Two upright walls tie a pipe crawler's deck to its upper frame, 100 mm above, and carry the nose unit; that makes 20 a year. With x from the crawler's middle and height from the deck, M5 screws come from below at x = -150, -50, 50 and 140, M4 screws from above at x = -100, 0 and 100, and the nose bracket bolts to the front end at x = 158 with M5 screws at heights 33 and 79. The nose load bends each wall with about 17 N m. A gear case reaches forward to x = -172. Across its thickness the wall has 15 mm, centred about 1.5 mm inside the screw line, between a motor tube's seat and moving carriages. Beside one wall a cable gland, at height 61 and reaching forward to x = -154, comes within 4.6 mm of the screw line and leaves only about 10.4 mm. A 4 mm lead must cross the wall at x = -136, height 71. Low weight counts.

All the screws enter the wall's edges, so the plate must be thick enough for edge threads. At 8 mm, an M5 thread keeps 1.5 mm of metal on each side. Laser-cut 6061-T6 gives the whole outline and all openings in one cut; only the edge threads are drilled and tapped afterwards.

The wall runs from x = -171, 1 mm clear of the gear case, to 158. Centred on the screw line, it clears the gland by 0.6 mm and the carriages by 1.8 mm. At the front, 17 N m over screws 46 mm apart is about 370 N each.

Three slots, 70 x 26 mm, and six 22 mm holes remove about a fifth of the area. The slots start 21 mm up, so the lower threads, drilled 11.4 mm deep, run into full metal. The rearmost round hole passes the lead.

The part in build123d (millimetres):

```python
"""Web."""

import math
from functools import cache
from build123d import *

X = Vector(1, 0, 0)
Y = Vector(0, 1, 0)
SIDES = (-1, 1)
PITCH = {2: 0.4, 3: 0.5, 4: 0.7, 5: 0.8, 6: 1.0, 8: 1.25, 10: 1.5, 12: 1.5, 16: 1.5}
DECK_Z = 149
FRAME_Z = 249
WEB_Y, WEB_T, WEB_REAR, WEB_FRONT = 40, 8, -171, 158
WEB_LOWER_SCREWS, WEB_UPPER_SCREWS = [-150, -50, 50, 140], [-100, 0, 100]
FLANGE_Z = 215
NOSE_BRACKET_SCREWS = [(s * WEB_Y, y) for s in SIDES for y in (13, -33)]


def face_at(origin, normal, x=None):
    """A plane at origin that looks along normal."""
    normal = Vector(normal)
    return Plane(origin, x_dir=x or (X if abs(normal.X) < 0.9 else Y), z_dir=normal)


def outline(points, radius=0):
    """A polygon; a corner with a third number is rounded by that, the others by radius."""
    with BuildSketch(mode=Mode.PRIVATE) as shape:
        Polygon(*[p[:2] for p in points], align=None)
        for p in points:
            if r := (p[2] if len(p) > 2 else radius):
                fillet(shape.vertices().sort_by_distance((*p[:2], 0))[0], r)
    face = shape.sketch.face()
    return face if face.normal_at().Z > 0 else -face


def pad(plane, shape, height, mode=Mode.ADD):
    extrude(plane * shape, height, dir=plane.z_dir, mode=mode)


def pocket(plane, shape, depth):
    pad(plane, shape, -depth, Mode.SUBTRACT)


def oblong(x0, x1, y0, y1, radius=0):
    return outline([(x0, y0), (x1, y0), (x1, y1), (x0, y1)], radius)


def slot(a, b, width):
    """A round-ended slot between two centres."""
    a, b = Vector(*a), Vector(*b)
    with BuildSketch(mode=Mode.PRIVATE) as shape, Locations((a + b) / 2):
        SlotCenterToCenter((b - a).length, width, math.degrees(math.atan2((b - a).Y, (b - a).X)))
    return shape.sketch.face()


def holes(plane, points, d, depth):
    with Locations(plane), Locations(*points):
        Cylinder(d / 2, depth, align=(Align.CENTER, Align.CENTER, Align.MAX), mode=Mode.SUBTRACT)


def tapped(plane, points, size, depth, blind=True):
    """Threads; a blind one is drilled three pitches deeper."""
    holes(plane, points, size, depth)
    if blind:
        holes(plane, points, round(size - PITCH[size] + 0.01, 1), depth + 3 * PITCH[size])


def top(z):
    return Plane.XY.offset(z)


@cache
def make_web():
    """Stands between deck and upper frame; y is its height."""
    high = FRAME_Z - DECK_Z
    with BuildPart() as web:
        extrude(oblong(WEB_REAR, WEB_FRONT, 0, high), WEB_T / 2, both=True)
        holes(top(WEB_T / 2), [(x, 71) for x in range(-136, 137, 34) if x not in (0, 102, -102)], 22, WEB_T)
        for x in (-100, 0, 96):
            pocket(top(WEB_T / 2), slot((x - 22, 34), (x + 22, 34), 26), WEB_T)
        tapped(face_at((0, 0, 0), -Y), [(x, 0) for x in WEB_LOWER_SCREWS], 5, 9)
        tapped(face_at((0, high, 0), Y), [(x, 0) for x in WEB_UPPER_SCREWS], 4, 9)
        tapped(face_at((WEB_FRONT, FLANGE_Z - DECK_Z, 0), X), [(y, 0) for _, y in NOSE_BRACKET_SCREWS[:2]], 5, 11)
    return web.part


result = make_web()
```
